This is the dish on which a sorting robot carries one parcel and from which the parcel slides off sideways.

- Parcels: up to 5 kg and 350 × 250 mm; friction on the dish up to 0.4.
- It tips 50° about an axis along the robot, 180 mm to the left of the middle and 118 mm above the deck.
- It bolts to a flat aluminium plate, 412 × 146 mm, whose top lies 148 mm above the deck. M5 threads are at 134, 67 and −67 mm along the robot, 50 mm to each side. A 16 × 6.4 mm slot is centred at (100, 60).
- It must not be possible to seat it the wrong way round.
- Body below: 135 mm high, with sides 205 mm from the middle.
- Limits: 230 mm above the deck when level, and a 550 mm turning circle.
- Temperature may change by 30 °C.

3,000 trays a year.

Friction of 0.4 holds a parcel on slopes up to 22°. At 50° of tilt, the side it slides over may therefore rise by no more than 28° from the floor. I make it 25°. The ends can be steeper, at 47°, since nothing leaves there.

The tray is injection-moulded in ABS with an even 3.5 mm wall. It measures 496 × 388 mm, its rounded corners stay inside the turning circle, and its ends reach 205 mm above the deck. A 35 mm blend joins floor and slopes. Five low ribs lie on the side that rises.

Half the parcel's weight at the floor's edge, 82 mm beyond the plate, gives about 3 MPa over 300 mm of width.

Over the 201 mm of length between the outermost screws, ABS moves about 0.4 mm against aluminium in 30 °C. The six holes are therefore 13 mm wide, for 12 mm metal sleeves that take the screws' force. Recesses of 19 mm sink their flanges. A 12 × 2.4 mm key under the floor enters the plate's slot only one way round.

The part in FreeCAD (millimetres):

```python
"""Tray."""

import math

import FreeCAD as App
import Part
from FreeCAD import Vector


def tan(degrees):
    return math.tan(math.radians(degrees))


def polar(r, degrees, x=0, y=0):
    return x + r * math.cos(math.radians(degrees)), y + r * math.sin(math.radians(degrees))


def both_sides(*points):
    return [(x, side * y) for x, y in points for side in (1, -1)]


TRAY_Z, TRAY_WALL = 148, 3.5  # its underside
TRAY_RIM = (248, 194, 202, 60)  # half length, half width, end and corner radius
TRAY_FLOOR = (198, 155, 440, 123)
TRAY_END_SLOPE, TRAY_SIDE_SLOPE, TRAY_BLEND = 47, 25, 35
TRAY_RIBS = [(62 * k, -168 if abs(k) == 2 else -176) for k in range(-2, 3)]
TRAY_SCREWS = both_sides(*[(67 * k, 50) for k in (2, 1, -1)])
SLEEVE_D, SLEEVE_FLANGE_D, SLEEVE_FLANGE_T, SLEEVE_PLAY = 12, 18, 1.2, 0.5  # sleeves take the screws' force and let the tray expand
TRAY_KEY_AT, TRAY_KEY_L, TRAY_KEY_W, TRAY_KEY_H = (100, 60), 12, 2.4, 4  # the tray lies flat only the right way round


def barrel(half_length, half_width, end_r, corner_r, z):
    """An outline of two end arcs, two flat sides and four round corners."""
    hub, corner_y = half_length - end_r, half_width - corner_r
    angle = math.degrees(math.asin(corner_y / (end_r - corner_r)))
    flat = polar(end_r - corner_r, angle, hub)[0]
    x, y = polar(end_r, angle, hub)
    mid_x, mid_y = polar(corner_r, (angle + 90) / 2, flat, corner_y)
    edges = []
    for s in (1, -1):
        points = [
            Vector(s * px, s * py, z)
            for px, py in (
                (flat, -half_width),
                (mid_x, -mid_y),
                (x, -y),
                (half_length, 0),
                (x, y),
                (mid_x, mid_y),
                (flat, half_width),
                (-flat, half_width),
            )
        ]
        edges += [Part.Arc(*points[i:i + 3]).toShape() for i in (0, 2, 4)]
        edges.append(Part.LineSegment(points[6], points[7]).toShape())
    return Part.Wire(edges)


def dish(inset):
    """The tray's underside as a solid that runs on past the rim; with inset, the face that far above it."""
    x, y, end_r, corner_r = TRAY_FLOOR
    x, y, high = x - inset * tan(TRAY_END_SLOPE / 2), y - inset * tan(TRAY_SIDE_SLOPE / 2), 70
    ends, sides = high / tan(TRAY_END_SLOPE), high / tan(TRAY_SIDE_SLOPE)
    brim_r = end_r + ends + (sides - ends) * (end_r - corner_r) / (y - corner_r)  # keeps the corners tangent all the way up
    z = TRAY_Z + inset
    floor = barrel(x, y, end_r, corner_r, z)
    brim = barrel(x + ends, y + sides, brim_r, corner_r + ends, z + high)
    body = Part.makeLoft([floor, brim], True, True)
    return body.makeFillet(TRAY_BLEND - inset, [e for e in body.Edges if e.CenterOfMass.z < z + 0.01])


def slot(length, width, z):
    r = width / 2
    h = length / 2 - r
    return Part.Wire([
        Part.LineSegment(Vector(-h, -r, z), Vector(h, -r, z)).toShape(),
        Part.Arc(Vector(h, -r, z), Vector(h + r, 0, z), Vector(h, r, z)).toShape(),
        Part.LineSegment(Vector(h, r, z), Vector(-h, r, z)).toShape(),
        Part.Arc(Vector(-h, r, z), Vector(-h - r, 0, z), Vector(-h, -r, z)).toShape(),
    ])


def tapered_slot(length, width, height, taper):
    """A slot-shaped boss that narrows upwards from the XY plane."""
    narrower = 2 * height * tan(taper)
    return Part.makeLoft([slot(length, width, 0), slot(length - narrower, width - narrower, height)], True, True)


inside = dish(TRAY_WALL)
tray = Part.Face(barrel(*TRAY_RIM, TRAY_Z - 1)).extrude(Vector(0, 0, 68)).cut(inside)

walls = []
for f in tray.Faces:
    u0, u1, v0, v1 = f.ParameterRange
    if abs(f.normalAt((u0 + u1) / 2, (v0 + v1) / 2).z) < 0.01:
        walls.append(f)
tray = tray.makeFillet(1.2, [e for f in walls for e in f.Edges if e.BoundBox.ZMin > TRAY_Z])
tray = tray.common(dish(0))

ribs = []
for x, y in TRAY_RIBS:  # low ribs on the side that rises
    line = Part.makeLine(Vector(x, y, 0), Vector(x, y, TRAY_Z + 100))
    root = min((v.Point for v in line.common(inside).Vertexes), key=lambda p: p.z)
    face = min(inside.Faces, key=lambda f: f.distToShape(Part.Vertex(root))[0])
    up = face.normalAt(*face.Surface.parameter(root))
    if up.z < 0:
        up = up * -1
    along = up.cross(Vector(1, 0, 0))
    rib = tapered_slot(25, 3.5, 1.8, 30)
    rib.Placement = App.Placement(root - up * 0.3, App.Rotation(along, up.cross(along), up, "ZXY"))
    ribs.append(rib)
tray = tray.fuse(ribs)

cuts = []
for x, y in TRAY_SCREWS:
    flange_r = SLEEVE_FLANGE_D / 2 + SLEEVE_PLAY
    cuts.append(Part.makeCone(flange_r, flange_r + 0.1, SLEEVE_FLANGE_T, Vector(x, y, TRAY_Z + TRAY_WALL - SLEEVE_FLANGE_T)))
    cuts.append(Part.makeCylinder(SLEEVE_D / 2 + SLEEVE_PLAY, TRAY_WALL + 2, Vector(x, y, TRAY_Z - 1)))
tray = tray.cut(cuts)

key = tapered_slot(TRAY_KEY_L, TRAY_KEY_W, TRAY_KEY_H, 3)
key.Placement = App.Placement(Vector(*TRAY_KEY_AT, TRAY_Z), App.Rotation(Vector(1, 0, 0), 180))
tray = tray.fuse(key)

result = tray
Part.show(result)
```
